A sliding bolt holds down an aircraft's hatch, and this part guides it. Measure from the front face of a plywood bulkhead, on the bolt's axis, which stands square to it.

The bolt has a bar 6 × 6 mm and 22 mm long. At rest its far end is 33 mm from the bulkhead, and it must stop there. A thumb pushes it 4 mm toward the bulkhead against a coil spring, 5.5 mm across and 11 mm long at rest, which stands on the bulkhead. A 3 mm wide arm leaves the bar toward the hatch, between 12.5 and 23 mm from the bulkhead at rest. The hatch's seal pulls that arm outward with about 20 N.

The bulkhead has two screw holes for 2.2 mm screws, 8.5 mm either side of the axis. On the hatch side keep within 8 mm of the axis. Some rain gets in. Sixty a year.

One small box does three jobs: it guides the bar, stops it, and holds it against the hatch's pull. Sintered PA12 suits it, because the square blind bore would be awkward to machine and 60 a year don't pay for a mould.

The bore is 6.5 mm square, which leaves the bar 0.25 mm a side. It is open at the foot, so bolt and spring go in before the bulkhead closes it. It ends at 33 mm under a 2 mm roof, which is the bolt's stop.

The arm runs in a slot 3.5 mm wide, also open at the foot. On each side of the slot 1.5 mm of wall is left in front of the bore, 1.25 mm of it over the centred bar, and these lands take the 20 N. The outside is 10 mm square, with walls of 1.75 mm. A flange 2 mm thick carries the two screws in 2.6 mm holes.

The part in FreeCAD (millimetres):

```python
"""Latch housing, placed as in the aircraft: the bulkhead's front face lies at z = 304, the bolt's axis at x = 0, y = -49, and the hatch toward -y."""

import FreeCAD as App
import Part
from FreeCAD import Vector

AFT_JOINT = 301
LATCH_W = 6
LATCH_Y, LATCH_BAR, LATCH_SPRING, LATCH_SCREW_X, LATCH_FLANGE = -49, 22, 11, 8.5, 2
PLY = 3


def block(x0, x1, y0, y1, z0, z1):
    return Part.makeBox(abs(x1 - x0), abs(y1 - y0), abs(z1 - z0), Vector(min(x0, x1), min(y0, y1), min(z0, z1)))


def slot(length, width, height, centre):
    x, r = length / 2, width / 2
    outline = Part.Wire([
        Part.LineSegment(Vector(-x, -r, 0), Vector(x, -r, 0)).toShape(),
        Part.Arc(Vector(x, -r, 0), Vector(x + r, 0, 0), Vector(x, r, 0)).toShape(),
        Part.LineSegment(Vector(x, r, 0), Vector(-x, r, 0)).toShape(),
        Part.Arc(Vector(-x, r, 0), Vector(-x - r, 0, 0), Vector(-x, -r, 0)).toShape(),
    ])
    return Part.Face(outline).extrude(Vector(0, 0, height)).translated(centre)


HANDS = (1, -1)
LATCH_FOOT = AFT_JOINT + PLY  # the latch stands on the rear bulkhead
LATCH_SEATS = [Vector(h * LATCH_SCREW_X, LATCH_Y, LATCH_FOOT + LATCH_FLANGE) for h in HANDS]
LATCH_END = LATCH_FOOT + LATCH_SPRING + LATCH_BAR

half = LATCH_W / 2 + 0.25
outer = LATCH_W / 2 + 2
housing = block(-outer, outer, LATCH_Y - outer, LATCH_Y + outer, LATCH_FOOT, LATCH_END + 2)
housing = housing.makeFillet(1.5, [e for e in housing.Edges if e.BoundBox.ZLength > 1])
housing = housing.fuse(slot(2 * LATCH_SCREW_X, 7, LATCH_FLANGE, Vector(0, LATCH_Y, LATCH_FOOT))).removeSplitter()
housing = housing.cut([block(-half, half, LATCH_Y - half, LATCH_Y + half, LATCH_FOOT, LATCH_END), block(-1.75, 1.75, LATCH_Y, LATCH_Y - 9, LATCH_FOOT, LATCH_END - 4)])
housing = housing.cut([Part.makeCylinder(2.6 / 2, LATCH_FLANGE, seat, Vector(0, 0, -1)) for seat in LATCH_SEATS])

result = housing.removeSplitter()
Part.show(result)
```
